A 10 mm steel spindle turns the throttle vane of a vacuum line through 90 degrees, and where it leaves the aluminium body this part keeps its 9.5 x 3.5 mm O-ring in place. Depths are from the flat on which the motor's stool stands: a recess 30 mm across goes down 2 mm, a 16 mm bore goes on to 14.5, the O-ring needs the lowest 4.5 mm of it, and the stool covers the recess except for a 24 mm hole round the spindle. Atmosphere pushes the ring inward, but vent nitrogen at up to 0.3 bar can push it out with about 4 N; no grease is allowed, the ring must be replaceable once the stool is off, and 20 pieces a year are enough.

The O-ring needs a lid over its seat that the spindle may touch without harm. I turn this from PEEK rod, which runs dry on steel; bore and neck are cut in one chucking, so they are concentric.

The neck is 15.9 mm across and slips into the 16 mm bore, so it comes out again when the ring is changed. It ends 10 mm below the flat and leaves the ring its 4.5 mm. A 3.5 mm cord isn't squeezed endwise there, which keeps the motor's torque low.

The bore of 10.2 mm leaves 0.1 mm round the spindle: the gland doesn't act as a bearing, and the gap is too narrow for the rubber to creep into.

A flange of 29 x 2 mm fills the recess level with the flat. The stool overlaps it by 2.5 mm all round and holds it down, so it needs no screws. The load is only 0.03 × π/4 × (16² - 10²) = 3.7 N.

CAD program (CadQuery, mm):

```python
"""Throttle gland. Slips in over the spindle's seal; the motor's stool holds its flange down.

z = 0 is the neck's inner end, 10 below the flat; z points out of the body, so the flat lies at z = 10.
"""

import cadquery as cq

SPINDLE_D = 10
SPINDLE_BUSH_L = 10
SPINDLE_SEAT = 16
SPINDLE_GLAND = 30
SPINDLE_GLAND_T = 2

bore, neck = SPINDLE_D + 0.2, SPINDLE_BUSH_L - SPINDLE_GLAND_T
gland = (
    cq.Workplane("XY")
    .circle((SPINDLE_SEAT - 0.08) / 2)
    .circle(bore / 2)
    .extrude(neck)
    .union(
        cq.Workplane("XY", origin=(0, 0, neck))
        .circle((SPINDLE_GLAND - 1) / 2)
        .circle(bore / 2)
        .extrude(SPINDLE_GLAND_T)
    )
)

result = gland
```
